A PTFE lid over an acid sample is held on a steel plate by three M4 pan-head screws, and PTFE creeps away under a screw's preload, here up to about 2 kN each. We need an insert, 1,200 a year, for the 6 mm holes in the lid's 3 mm flange: it stands on the plate, the screw passes through it, and the 8 mm screw head comes down on top. The flange must still be held without rattle, and the insert must stay in the lid when the lid is taken off for cleaning.

The insert has to carry the preload from the screw's head straight to the plate, so it is a plain metal sleeve. Stainless 303 turns well from bar. On top of the plate it meets only fumes and stray drops of acid, and it stands these if they are rinsed off. Hydrochloric acid pits it, so the lid mustn't be soaked in that for cleaning.

Its length is the choice that matters. At 2.9 mm it is 0.1 shorter than the flange. The screw's head, which reaches 1 mm past the sleeve all round, first nips the PTFE by that 0.1 and then seats on steel. The flange is held, and creep can't loosen the screw. This works only while the two lengths together stray by less than the nip. A PTFE flange is commonly turned to ±0.05, and it shrinks by another 0.01 or so when the room cools below 19 °C. With ±0.02 on the sleeve and ±0.05 on the flange, the nip is 0.03 to 0.17, and in a cold room still at least 0.02. A sleeve of 2.96 would nip by 0.04 only, and could leave the flange as much as 0.04 loose. PTFE gives way at 20 to 30 MPa, so the 22 mm² of it under the head's edge take at most 0.7 kN of the screw's 2, and the head still seats on steel.

The outside is 6.06 mm, a light press in the soft 6 mm hole, so the sleeve stays in the lid; a 0.2 chamfer at its lower end leads it in. The bore of 4.2 clears the screw's thread, but not always the fillet under its head, which may reach 4.7 mm across. A sharp top edge could then hold the head up to 0.1 off the sleeve, as much as the whole nip, and the flange would be loose. So the bore has a 0.3 chamfer at the top, which opens it to 4.8. That leaves a ring of about 11 mm² at either end, and 2 kN press it with some 180 to 190 MPa, which 303 carries.

The model, in OpenSCAD:

```openscad
// Lid sleeve. It is pressed into the lid's flange, and z = 0 stands on the plate. HEAD in the names below is the lid.

$fn = 96;

HEAD_T = 3;
HEAD_SLEEVE_D = 6;
HEAD_NIP = 0.1;

r = HEAD_SLEEVE_D / 2 + 0.03;
high = HEAD_T - HEAD_NIP;
bore_r = 2.1;
foot_chamfer = 0.2;
bore_chamfer = 0.3;  // the bore's top clears the fillet under the screw's head

module sleeve() {
    rotate_extrude()
        polygon([
            [bore_r, 0],
            [r - foot_chamfer, 0],
            [r, foot_chamfer],
            [r, high],
            [bore_r + bore_chamfer, high],
            [bore_r, high - bore_chamfer]
        ]);
}

sleeve();
```
